All cables and the air for a robot arm enter through one wall of its cast base. This part closes that wall and carries the sockets.

Measured from the middle of the opening, x along it and y across:
- The opening is 220 × 96 mm, in a flat face with M6 threads at (±125, ±62). A foam gasket, 2 mm thick when squeezed, lies between.
- The face is sunk in a pocket of 290 × 164 mm.
- Two heavy-duty sockets sit at x = ±66. Each has a 58 × 34 body that passes through, a 93 × 43 flange outside, and four M4 screws on 83 × 32. Their shells are metal. One socket brings in 400 V, and its shell is wired to earth inside the base.
- An M14 bulkhead air fitting with a nut behind it sits at (0, −28).
- Plugs are pushed and pulled by hand. The hall is dusty.
- 400 a year.

The job is a flat, stiff cover with accurate openings, so I laser-cut it from 4 mm S235 sheet, tap it and paint it. There is nothing to bend. Before painting, the M4 threads are plugged and a patch of 90 × 40 mm is masked under each socket's flange. The plate lies on foam, so this bare metal is what earths it, through the wired socket.

At 276 × 150 mm it leaves 7 mm all round in the pocket and overlaps the opening by 27 mm or more, which gives the gasket a broad land. The four M6 holes are 6.6 mm and stand 13 mm from the edges.

The socket openings are 61 × 36, so each body has 1 to 1.5 mm of room a side and the flange still covers the gap. The M4 screws go into threads in the plate itself. Its 4 mm give nearly six turns, and nobody has to hold nuts inside the base. The air fitting is clamped by its own nut, so it gets a plain 14.5 mm hole.

CAD program (build123d, mm):

```python
"""Connector plate."""

from typing import NamedTuple
from build123d import *

def on_x(x, y=0, z=0, way=1):
    return Plane((x, y, z), x_dir=(0, 1, 0), z_dir=(way, 0, 0))


def on_z(z, x=0, y=0, way=1):
    return Plane((x, y, z), x_dir=(1, 0, 0), z_dir=(0, 0, way))


def grid(xs, ys):
    return [(x, y) for x in xs for y in ys]


def corners(length, width):
    return grid((-length / 2, length / 2), (-width / 2, width / 2))


class Screws(NamedTuple):
    """A screwed joint. The face is the tapped one and looks toward the heads, which bear at grip above it."""

    size: int
    length: int
    face: Plane
    points: list
    grip: float


CLEARANCE = {3: 3.4, 4: 4.5, 5: 5.5, 6: 6.6, 8: 9, 10: 11, 12: 13.5, 16: 17.5, 20: 22, 24: 26}
COUNTERBORE = {5: 10, 6: 13, 8: 15, 10: 18, 12: 20, 16: 26}
GASKET_GAP = 2
PANEL_THICK = 4
PANEL = (276, 150, 8)
PANEL_FACE = on_x(-580, z=100, way=-1)
PANEL_SCREWS = Screws(6, 16, PANEL_FACE, corners(250, 124), GASKET_GAP + PANEL_THICK)
PANEL_SOCKETS, AIR_INLET = (-66, 66), (0, -28)
SOCKET_SCREWS = Screws(4, 10, PANEL_FACE.offset(PANEL_SCREWS.grip), [(x + u, v) for x in PANEL_SOCKETS for u, v in corners(83, 32)], 5)
CUT = Mode.SUBTRACT


def oblong(length, width, radius=0, at=(0, 0), angle=0):
    with BuildSketch() as sketch, Locations(Location(at, angle)):
        if 2 * radius >= width:
            SlotOverall(length, width)
        elif radius:
            RectangleRounded(length, width, radius)
        else:
            Rectangle(length, width)
    return sketch.sketch


def pad(plane, sketch, height, taper=0, mode=Mode.ADD):
    """Extrudes a sketch from a plane."""
    faces = [face if face.normal_at().Z > 0 else -face for face in sketch.faces()]
    return add(plane.location * extrude(faces, height, taper=taper, mode=Mode.PRIVATE), mode=mode)


def drilled(face, points, diameter, depth, above=0):
    """Holes from a face down into the metal."""
    return [Solid.make_cylinder(diameter / 2, depth + above, Plane(face.from_local_coords((x, y, above)), z_dir=-face.z_dir)) for x, y in points]


def cleared(joint, face=None, sunk=0):
    """The holes in the piece that a joint clamps, with counterbores if the heads are sunk."""
    seat = (face or joint.face).offset(joint.grip)
    holes = drilled(seat, joint.points, CLEARANCE[joint.size], joint.grip + 0.5, 0.5)
    return holes + (drilled(seat, joint.points, COUNTERBORE[joint.size], 0, sunk) if sunk else [])


def remove(tools):
    add(tools, mode=CUT)


with BuildPart() as plate:
    pad(Plane.XY, oblong(*PANEL), PANEL_THICK)
    for x in PANEL_SOCKETS:
        pad(Plane.XY, oblong(61, 36, 2, (x, 0)), PANEL_THICK, mode=CUT)  # cut-out of a size 10 B bulkhead housing
    remove(drilled(on_z(PANEL_THICK), SOCKET_SCREWS.points, SOCKET_SCREWS.size, 5) + drilled(on_z(PANEL_THICK), [AIR_INLET], 14.5, 5))
    remove(cleared(PANEL_SCREWS, Plane.XY))

result = plate.part
```
